- Twelve T-slots run along a router's deck, each formed between two aluminium planks. This part lies in the slot's floor and holds both planks down on the tubes below.
- Slot: 21 wide inside, with a mouth of 12.5. The planks' feet are 6 thick and leave a gap of 9 between them.
- Datum: x from the inner face of the deck's front end plate; the planks start at 2.5, the two outermost at 0.
- M6 cap screws, with heads of 10, pass down the gap into the tubes at x 252.5, 737.5, 1222.5 and 1707.5.
- In eight of the slots, M6 screws at x 20 and 90 also hold up a vacuum manifold plate with its pipes, about 15 kg in all.
- Slot nuts and their screws need the room from 21 mm above the tubes upward.
- Chips and cutting mist get in.
- 1,800 a year.

A screw head of 10 over a gap of 9 would catch each plank by only 0.5 mm. The strip is there to spread that grip. At 18 wide it lies on 4.5 mm of each foot and still has 1.5 of play a side in the slot. It is wider than the mouth, so it slides in from the end, or drops in on edge and is turned flat: the slot is 26 high inside.

It is 3 mm thick, which puts the screw heads' tops at 6 + 3 + 6 = 15 mm above the tubes, clear of the nuts' room at 21.

It runs from x 8 to 1720, just past the first and last screws. All six 6.6 mm holes are in every strip, though four slots don't use the front two. One piece for all slots is worth two spare holes.

I laser-cut it from galvanised sheet, which needs no coating afterwards. The cut edges are bare, and the mist reaches them. The zinc on the two faces, at most 1.5 mm away, slows their rust, and a stained edge costs no grip.

CAD program (build123d, mm):

```python
"""Clamp strip."""

import math
from typing import NamedTuple
from build123d import *

CUT = Mode.SUBTRACT
BASED = (Align.CENTER, Align.CENTER, Align.MIN)
BOTH = (-1, 1)
CAP = "ISO4762"
CLEARANCE = {3: 3.4, 4: 4.5, 5: 5.5, 6: 6.6, 8: 9, 10: 11}
TURNED_TO = {"+x": (0, 90, 0), "-x": (0, -90, 0), "+y": (-90, 0, 0), "-y": (90, 0, 0), "+z": (0, 0, 0), "-z": (180, 0, 0)}


def facing(axis, points):
    """A place at each point, with its z along that axis."""
    return [Location(p, TURNED_TO[axis]) for p in points]


def within(datums, places):
    return [datum * place for datum in datums for place in places]


def spaced(count, pitch, middle=0):
    return [middle + (k - (count - 1) / 2) * pitch for k in range(count)]


class Bolts(NamedTuple):
    """A set of like screws: each place is under a head, and grip is the length that passes free."""
    kind: str
    d: int
    length: float
    grip: float
    places: list

    def seen_from(self, datum):
        return self._replace(places=within([datum.inverse()], self.places))

    def laid_on(self, *datums):
        return self._replace(places=within(datums, self.places))

    def behind(self, t):
        """The places of their nuts, on the back of a wall of that thickness."""
        return [place * Pos(0, 0, -self.grip - t) * Rot(180, 0, 0) for place in self.places]


def bolts(kind, d, length, grip, axis, points):
    return Bolts(kind, d, length, grip, facing(axis, points))


TABLE_L = 1960
DECK_Z = 850
MID = TABLE_L / 2
PLANK_H = 40
BED_Z = DECK_Z - PLANK_H
BEARER_X = spaced(4, 485, MID)
WIDE = 170
NARROW = 84
PLANK_FOOT = 6
STRIP, STRIP_X = (18, 3), (8, 1720)  # a steel strip on the floor of each slot clamps the feet of two planks
NARROW_Y = [s * (3.5 * WIDE + k * NARROW) for s in BOTH for k in (0.5, 1.5)]
SLOT_Y = sorted(spaced(8, WIDE) + [y + math.copysign(NARROW / 2, y) for y in NARROW_Y])
STRIP_TOP = PLANK_FOOT + STRIP[1]
PLANK_BOLTS = bolts(CAP, 6, 16, STRIP_TOP, "+z", [(x, y, BED_Z + STRIP_TOP) for x in BEARER_X for y in SLOT_Y])
PIPE_X = 55
ZONE_BOLT_X = 35


def block(x, y, z, mode=Mode.ADD):
    """A box between two values on each axis."""
    with Locations((sum(x) / 2, sum(y) / 2, sum(z) / 2)):
        Box(abs(x[1] - x[0]), abs(y[1] - y[0]), abs(z[1] - z[0]), mode=mode)


def rounds(places, d, start, end, mode=Mode.ADD):
    """A cylinder at each place, between two values of its z."""
    with Locations(*[place * Pos(0, 0, min(start, end)) for place in places]):
        Cylinder(d / 2, abs(end - start), align=BASED, mode=mode)


def holes(places, d, start, end):
    rounds(places, d, start, end, CUT)


def span(size, middle=0):
    return (middle - size / 2, middle + size / 2)


with BuildPart() as strip:
    block(STRIP_X, span(STRIP[0]), (0, STRIP[1]))
    holes([Pos(x, 0, 0) for x in [PIPE_X + s * ZONE_BOLT_X for s in BOTH] + BEARER_X], CLEARANCE[PLANK_BOLTS.d], 0, STRIP[1])

result = strip.part
```
